This plate closes the rear of a robot's base and carries everything that enters it. The base has a 96 × 102 mm opening and six M4 threads, at 54 mm to each side and at 0 and ±56 mm in height, all from the opening's centre. Seen from inside, as (right, up) from that centre, the plate carries: a heavy-duty socket at (−25, −3), with a 35 × 62 mm cut-out and four M4 screws 32 × 83 mm apart; an M20 × 1.5 battery holder at (33.5, −26); four M8 × 1 air unions at 45 mm below centre, 6, 18, 30 and 42 mm to the right, whose hose barbs end 12 mm behind their collars; a small board on four M3 standoffs, 32 × 48 mm apart round (25, 20); and an M4 earth screw at (−2, 44). It must seal to IP65 against hosing. We need 400 a year.

Every fitting needs thread, and a screw hole that runs through is a leak. A thin sheet can't give both, so the plate starts as 12 mm 6061, laser-cut to 120 × 124 mm and milled from both sides.

The rim is milled down to 4 mm for the six flange screws. The middle stays 12 mm thick, as a 92 × 98 mm boss that enters the opening with 2 mm to spare all round. The socket's, board's and earth's threads end blind in it: an M4 hole drilled about 9.4 mm deep leaves 2.6 mm closed.

The battery holder and the air unions have to run through, so each seals with a flat ring under its collar. The holder's thread takes the full 12 mm. In that much metal the unions' barbs would end level with the back, and no hose could go on. The boss is cut away at that corner, so they sit in 4 mm of plate, which gives four turns of thread.

The plate is painted, with the sealing faces and the earth point left bare.

CAD program (FreeCAD, mm):

```python
"""Connector plate."""

import math

import FreeCAD as App
import Part
from FreeCAD import Vector

PITCH = {2: 0.4, 2.5: 0.45, 3: 0.5, 4: 0.7, 5: 0.8, 6: 1, 8: 1, 10: 1, 12: 1, 20: 1.5}
CLEAR = {2.5: 2.9, 3: 3.4, 4: 4.5, 5: 5.5, 6: 6.6, 8: 9}
PANEL, PANEL_OPENING, PANEL_T, PANEL_DEEP, PANEL_Z = (120, 124), (96, 102), 4, 12, 72
SOCKET_AT = (-25, 69)
SOCKET_HOLES = (32, 83)
SOCKET_CUT = (35, 62)
BOARD_HOLES = (32, 48)
BOARD_AT = (25, 92)
INLETS = [(y, 27) for y in (6, 18, 30, 42)]
CELL_AT = (33.5, 46)
UNION_RING = (8, 10)
UP, DOWN = Vector(0, 0, 1), Vector(0, 0, -1)


def grid(size, centre=(0, 0)):
    return [(centre[0] + i * size[0] / 2, centre[1] + j * size[1] / 2) for i, j in ((1, 1), (-1, 1), (-1, -1), (1, -1))]


def rounded(points, r):
    """A flat outline through the square corners, rounded by r."""
    corners = [Vector(x, y, 0) for x, y in points]
    arcs = []
    for i, corner in enumerate(corners):
        a = (corners[i - 1] - corner).normalize()
        b = (corners[(i + 1) % len(corners)] - corner).normalize()
        centre = corner + (a + b) * r
        arcs.append((corner + a * r, centre - (a + b).normalize() * r, corner + b * r))
    edges = []
    for i, (start, middle, end) in enumerate(arcs):
        edges.append(Part.LineSegment(arcs[i - 1][2], start).toShape())
        edges.append(Part.Arc(start, middle, end).toShape())
    return Part.Face(Part.Wire(edges))


def pad(size, centre=(0, 0), r=0):
    return rounded(grid(size, centre), r)


def through_holes(d, spots):
    return [Part.makeCylinder(d / 2, PANEL_DEEP + 2, Vector(x, y, -1)) for x, y in spots]


def blind_taps(d, depth, spots, top, into):
    """Threaded holes from `top`, each with its core drilled on to a conical tip."""
    core, deep = (d - PITCH[d]) / 2, depth + 3 * PITCH[d]
    tip = math.tan(math.radians(20))
    tools = []
    for x, y in spots:
        at = Vector(x, y, top)
        thread = Part.makeCylinder(d / 2, depth + 0.2, at - into * 0.2, into)
        drill = Part.makeCylinder(core, deep, at, into)
        end = Part.makeCone(core, 0, core * tip, at + into * deep, into)
        tools.append(thread.multiFuse([drill, end]))
    return tools


PANEL_SCREWS = [(y, PANEL_Z + z) for y in (-54, 54) for z in (-56, 0, 56)]


def on_panel(spots):
    """From (across, height over the underside of the base's foot) to (right, up) from the opening's centre, as seen from inside."""
    return [(y, z - PANEL_Z) for y, z in spots]


PANEL_HOLES, EARTH_AT = on_panel(PANEL_SCREWS), (-2, 116)

# A flange, and a boss that reaches into the base's opening and keeps the screws' holes blind.
y, z = (size / 2 - 2 for size in PANEL_OPENING)
notch = (INLETS[0][0] - 7, INLETS[0][1] + 6.5 - PANEL_Z)
outline = rounded([(-y, -z), (notch[0], -z), notch, (y, notch[1]), (y, z), (-y, z)], 5)
outline.translate(Vector(0, 0, PANEL_T))
boss = outline.extrude(Vector(0, 0, PANEL_DEEP - PANEL_T))
flange = pad(PANEL, r=4).extrude(Vector(0, 0, PANEL_T))
sheet = flange.fuse(boss).removeSplitter()

window = pad(SOCKET_CUT, on_panel([SOCKET_AT])[0], 3)
window.translate(Vector(0, 0, -1))
sheet = sheet.cut(window.extrude(Vector(0, 0, PANEL_DEEP + 2)))

holes = (
    blind_taps(4, 6.7, on_panel(grid(SOCKET_HOLES, SOCKET_AT)), 0, UP)  # socket
    + through_holes(CLEAR[4], PANEL_HOLES)  # flange screws
    + through_holes(UNION_RING[0], on_panel(INLETS))  # air inlets
    + blind_taps(3, 6.8, on_panel(grid(BOARD_HOLES, BOARD_AT)), PANEL_DEEP, DOWN)  # board
    + blind_taps(4, 6.3, on_panel([EARTH_AT]), PANEL_DEEP, DOWN)  # earth
    + through_holes(20, on_panel([CELL_AT]))  # cell holder
)

result = sheet.cut(holes).removeSplitter()
Part.show(result)
```
